- Stops lamp light from leaking round the edges of a steel baffle inside a spectrophotometer. Fixed to the baffle's lamp side.
- Datum: y 0 at the front face of a slit wall, z 0 on the optical base (mm).
- Baffle: upright plate, y 2.5 to 157, z 6 to 86; from y 21 on it runs down to a foot that is screwed to the base.
- Slit wall: its foot is 2 mm thick and runs out to y 18; inside bend radius 2 mm. The wall is 2 mm thick too and ends at z 86; a foam seal on its rear face, from y -2 back, closes the gap between its top and the cover's ceiling.
- Cover: end wall's inner face at y 162 near the base, leaning inward 1.5 degrees as it rises; ceiling at z 89.5. The cover is lowered on last and may come off for service.
- Positions can vary by some tenths of a millimetre.
- Dry, dark, no load but its own squeeze; 2,000 a year.

Rigid edges can't close against four neighbours that each sit a little differently, so the closing piece is soft. It is cut in one piece from 3 mm self-adhesive black foam on a steel-rule die, and the baffle backs it over most of its area.

The outline is the gap's own shape made slightly too large. It overlaps the cover's end wall and ceiling by 1.2 mm, and the slit wall, its foot and the base by 0.8 mm, which takes up the expected variation. The baffle's own foot shuts the base from y 21 to 157, but at y 18 to 21 and 157 to 162 a foam edge that just touched could leave a slit of some tenths open. So the bottom edge goes down to z -0.8 and begins at y 17.2, where it also presses on the end of the slit wall's foot.

The front edge leans 1.5 degrees with the cover, so the squeeze is even from bottom to top and the cover slides down over it. A 2.5 mm radius at the upper front corner helps the cover on. At the slit wall's bend the foam is cut off at a slant, so that it isn't bunched up there.

A tab at the upper rear corner, from z 85.2 up and back to y -2.8, presses on the slit wall's top and on the seal behind the wall by 0.8 mm. With a straight rear edge the liner would stop at y -0.8, 1.2 mm short of the seal, and leave an opening 1.2 mm wide and 3.5 mm high for lamp light.

The model, in CadQuery:

```python
"""Baffle liner. Seals the baffle to the base, the slit wall and the cover.

Drawn flat: x is the brief's y plus 323, y is the brief's z, and the foam's thickness runs along z.
"""

from math import radians, tan
import cadquery as cq

BASE_Y = 301
BASE_L = 402
COVER_IN = 17
COVER_H = 90
COVER_WALL = 2.5
COVER_DRAFT = 1.5
SEAL_GAP = 2
SLIT_Y = 323
FOAM_T = 3
SQUEEZE = 1.2
LAP = 0.8  # squeeze on the slit wall, its seal and the base
THICK = 2  # slit wall
PARTITION_H = 86  # top of the slit wall


def to_cover(size):
    """Foot and top of a foam edge that the optics cover squeezes, from the middle of the base across size."""
    foot, top = size / 2 - COVER_IN + SQUEEZE, SEAL_GAP + COVER_H - COVER_WALL + SQUEEZE
    return [(foot, 0), (foot - top * tan(radians(COVER_DRAFT)), top)]


foot, top = [(BASE_Y + y, z) for y, z in to_cover(BASE_L)]
rear, flange = SLIT_Y - LAP, SLIT_Y + 18 - LAP
tab, tab_foot = rear - THICK, PARTITION_H - LAP  # reaches over the slit wall to the seal behind it
liner = (
    cq.Workplane("XY")
    .polyline([(rear, 3.5), (SLIT_Y + 1.5, 1.2), (flange, 1.2), (flange, -LAP), (foot[0], -LAP), top, (tab, top[1]), (tab, tab_foot), (rear, tab_foot)])
    .close()
    .extrude(FOAM_T)
    .edges("|Z").edges(">Y").edges(">X")
    .fillet(2.5)
)

result = liner
```
